A hospital robot's battery charger slides out to the rear on a sheet-metal sled. This part supports the sled's far end and guides the cables that cross the chassis there. Datum: the robot's middle plane and the floor.

- It spans two chassis walls, 184 mm apart inside. Windows leave only a strip 15 mm long on each wall to join it to.
- The sled is 2 mm sheet with its underside at 244 mm. It ends in a tongue 50 mm wide, centred 14 mm right of the middle, which enters horizontally and blind.
- The tongue must be held down as well as carried.
- Load: half of 3.7 kg, with jolts of 3 g, so about 55 N.
- Cables up to 5 mm thick cross from wall to wall between 260 and 290 mm, and need fixing near the middle and 50 mm to each side.
- Dry, indoors, some dust.
- 300 a year.

The walls offer 15 mm of length, so a flat plate on edge is enough: 184 x 52 x 3 mm, laser cut from S235 and welded between them. On edge it is stiff in the direction of the 55 N.

The tongue goes into a slot 54 mm wide and 3 mm high. That leaves 2 mm at each side and 1 mm above, enough to find it blind and little enough to hold the sled down. The slot's lower edge lies at 244 mm, level with the sled's underside, with 14 mm of plate below it. A slot only 3 mm high gives the laser little room to pierce, so its middle is opened to 25 x 8 mm.

Above it, three pairs of slots of 8 x 5 mm, at the middle and 50 mm to each side, leave bridges 6 mm high. A cable tie loops round each bridge, so the cables need no clips or screws.

The model, in CadQuery:

```python
"""Crossbar. Carries the sled's tongue, and the cables that cross the bay ahead of the charger."""

import cadquery as cq

SHEET, THIN = 3, 2
BAY_HALF = 95
SLED_Z = 246
CROSSBAR_Z = (230, 282)
CROSSBAR_TIES = (-50, 0, 50)
CROSSBAR_TIE_Z = 266
TONGUE, TONGUE_PLAY = (16, 50), 1  # long, wide: it holds down the far end of the sled
CHARGER_AT = (232, 14, SLED_Z)
TIE_SLOT, TIE_BRIDGE = (8, 5), 6


def rounded_block(x, z0, width, height, radius):
    return (
        cq.Workplane("XY")
        .center(x, z0 + height / 2)
        .rect(width, height)
        .extrude(SHEET)
        .edges("|Z")
        .fillet(radius)
    )


def tie_bridge(x, y):
    return (
        cq.Workplane("XY")
        .center(x, y)
        .rarray(1, TIE_BRIDGE + TIE_SLOT[1], 1, 2)
        .rect(*TIE_SLOT)
        .extrude(SHEET)
        .edges("|Z")
        .fillet(1)
    )


def cross_plate(z0, z1):
    """A plate that stands between the side walls: flat, with x across the robot and y upward."""
    return rounded_block(0, z0, 2 * (BAY_HALF - SHEET), z1 - z0, 2)


tongue_z = SLED_Z - THIN
bar = (
    cross_plate(*CROSSBAR_Z)
    .cut(rounded_block(CHARGER_AT[1], tongue_z, TONGUE[1] + 4, THIN + TONGUE_PLAY, 1))
    .cut(rounded_block(CHARGER_AT[1], tongue_z, TONGUE[1] / 2, 8, 1))  # room to pierce
)
for y in CROSSBAR_TIES:
    bar = bar.cut(tie_bridge(y, CROSSBAR_TIE_Z))

result = bar
```
